Job: keep the outer rings of two small spindle bearings apart. The bearings are 17 × 30 × 7 mm, angular contact, back to back, at the rear of a milling spindle's shaft. Their inner rings are held 5 mm apart by a rotating ring 21 mm across, which can be ground together with this part. The outer rings sit in a ground bore of 30.008 mm and must slide along it by a few hundredths as the shaft warms; this part moves with them. At their faces the outer rings reach inward to 26.4 mm, where the seals begin. The load is mainly the pair's preload, about 70 N along the axis. The space is greased and closed. 100 a year are needed.

The pair keeps its preload only if both spacers have the same length, so this ring is 5 mm long and ground together with the inner one. I turn it from 100Cr6 tube, harden it and grind it, which keeps the faces parallel and stops them wearing as the pair creeps to and fro.

The outside is 29.9 mm in a bore of 30.008. With 0.1 mm of play the ring can't jam or steer the bearings, which locate themselves in the bore. The inside is 26.5 mm, outside the 26.4 mm where the seals begin, so it presses on the outer rings alone. It also stays 2.75 mm clear of the rotating ring.

That leaves a wall of 1.7 mm, ample for 70 N. The corners are broken by 0.3 mm so that no burr lifts a face.

The part in build123d (millimetres):

```python
"""Tail outer spacer."""

from dataclasses import dataclass, field
from build123d import *

EDGE = 0.3  # broken edge
JOURNAL_PRESS = 0.003  # inner rings, which locknuts clamp; each is paired with its journal by the bore marked on it, as the fit adds to the preload


@dataclass
class Turned:
    """Size table of a turned piece. Steps are (diameter, station where it ends), from the rear face forward; a cone has two diameters."""

    rear: float
    outside: list
    inside: list = field(default_factory=list)
    edge: float = EDGE  # chamfer on every outer corner
    leads: dict = field(default_factory=dict)  # other chamfers, by (diameter, station)
    grooves: list = field(default_factory=list)  # (root diameter, from, to)
    recesses: list = field(default_factory=list)  # the same, in the bore

    @property
    def length(self):
        return self.outside[-1][1] - self.rear

    def z(self, station):
        return station - self.rear

    def contour(self, bore=False):
        """(radius, z) along the outside or the bore, with its chamfers."""
        steps, way = (self.inside or [(0, self.outside[-1][1])], -1) if bore else (self.outside, 1)
        sizes = [d if isinstance(d, tuple) else (d, d) for d, _ in steps]
        stations = [self.rear, *(x for _, x in steps)]
        points = []
        for k, (start, end) in enumerate(sizes):
            before = sizes[k - 1][1] if k else start - way * 100
            after = sizes[k + 1][0] if k + 1 < len(sizes) else end - way * 100
            for d, beside, x, inward in ((start, before, stations[k], 1), (end, after, stations[k + 1], -1)):
                rise = way * (d - beside) / 2
                cut = min(self.leads.get((d, x), self.edge), 0.6 * rise) if d and rise > 0 and start == end else 0
                pair = [(d / 2 - way * cut, self.z(x)), (d / 2, self.z(x) + inward * cut)]
                for point in pair[::inward]:
                    if not points or point != points[-1]:
                        points.append(point)
        return points

    def section(self):
        """The half section, ready to be revolved about Z."""
        with BuildSketch(Plane.XZ) as half:
            Polygon(*self.contour(), *reversed(self.contour(bore=True)), align=None)
            for root, start, end in self.grooves:
                with Locations((root / 2, self.z(start))):
                    Rectangle(50, end - start, align=Align.MIN, mode=Mode.SUBTRACT)
            for root, start, end in self.recesses:
                with Locations((0, self.z(start))):
                    Rectangle(root / 2, end - start, align=Align.MIN, mode=Mode.SUBTRACT)
        return half.sketch


@dataclass
class Bearing:
    """Hybrid angular-contact spindle bearing, 15 degrees, class P4, greased for life behind a non-contact seal on each side."""


    series: str
    bore: float
    outer: float
    width: float
    balls: int
    grams: float
    ball: float = 4.8
    race: float = 0.8  # depth of the raceways
    cage: float = 0.8  # its wall
    seal: float = 0.5  # thickness
    seal_gap: float = 0.2  # to the inner ring, and under the face

    @property
    def pitch(self):
        return (self.bore + self.outer) / 2

    @property
    def inner_land(self):
        return self.pitch - self.ball + 2 * self.race

    @property
    def outer_land(self):
        return self.pitch + self.ball - 2 * self.race

    @property
    def journal(self):
        return self.bore + JOURNAL_PRESS


TAIL = Bearing("71903", 17, 30, 7, 14, 16, ball=3.5, race=0.6, cage=0.6)
TAIL_SPACER_L = 5
TAIL_SHOULDER_D = 26.5
TAIL_OUTER_SPACER = Turned(0, [(TAIL.outer - 0.1, TAIL_SPACER_L)], [(TAIL_SHOULDER_D, TAIL_SPACER_L)])
sizes = TAIL_OUTER_SPACER

with BuildPart() as piece:
    revolve(sizes.section(), Axis.Z)

result = piece.part
```
